- Softens a steel clamp plate that lies against the wearer's lower back, inside the waist belt of a back-carried machine.
- The plate is 72 × 46 mm with 6 mm corners. The pad covers it and stays on it.
- Four M4 button screws stand on the plate, 24 mm either side of its centre and 14 mm above and below. Their heads are 7.6 mm wide and 2.2 mm high.
- The screws must stay within reach of a key, since the belt comes off for washing.
- A belt drawn to 50 N presses the pad with about 100 N.
- Worn over clothing, indoors, for up to two hours.
- Quantity: 50 a year.

Steel and four screw heads would press into the spine, so the pad must hold the back away from both. I cut it from 8 mm foam sheet. The shape is flat, and a laser needs no tool for 50 pieces.

The outline repeats the plate, 72 × 46 mm with 6 mm corners, so no steel edge is left bare and no loose rim can peel. Contact adhesive over its whole back holds it to the plate, and it comes off with the plate when the belt is washed. Less its holes, the pad has about 3,050 mm² of surface, and 100 N gives 100 / 3,050 = 0.033 MPa. "Foam" alone doesn't settle the part: a soft upholstery foam would be squeezed down to the screw heads by that. So I chose closed-cell EVA foam that takes at least 0.035 MPa at 25% compression. It then keeps at least 6 mm of its 8, which is 3.8 mm above the heads. The model names foam and adhesive beside the pad's thickness.

Four 8.5 mm holes go right through over the screws. They clear the 7.6 mm heads by 0.45 mm all round. With heads 2.2 mm high, the uncompressed foam round them stands 5.8 mm higher. Blind pockets would feel smoother, but the pad would have to be torn off whenever the belt is washed. Through holes let the key in.

The model, in CadQuery:

```python
"""Lumbar pad."""

import cadquery as cq

BELT_CLAMP = (72, 46, 3)
BELT_SCREWS = (24, 14)
PAD_T = 8  # closed-cell EVA foam, at least 0.035 MPa at 25% compression; contact adhesive over its whole back


def belt_plate(thick, hole):
    return (
        cq.Workplane("XY")
        .box(BELT_CLAMP[0], BELT_CLAMP[1], thick, centered=(True, True, False))
        .edges("|Z")
        .fillet(6)
        .faces(">Z")
        .workplane(origin=(0, 0, thick))
        .rarray(2 * BELT_SCREWS[0], 2 * BELT_SCREWS[1], 2, 2)
        .hole(hole)
    )


def make_lumbar_pad():
    return belt_plate(PAD_T, 8.5)


result = make_lumbar_pad()
```
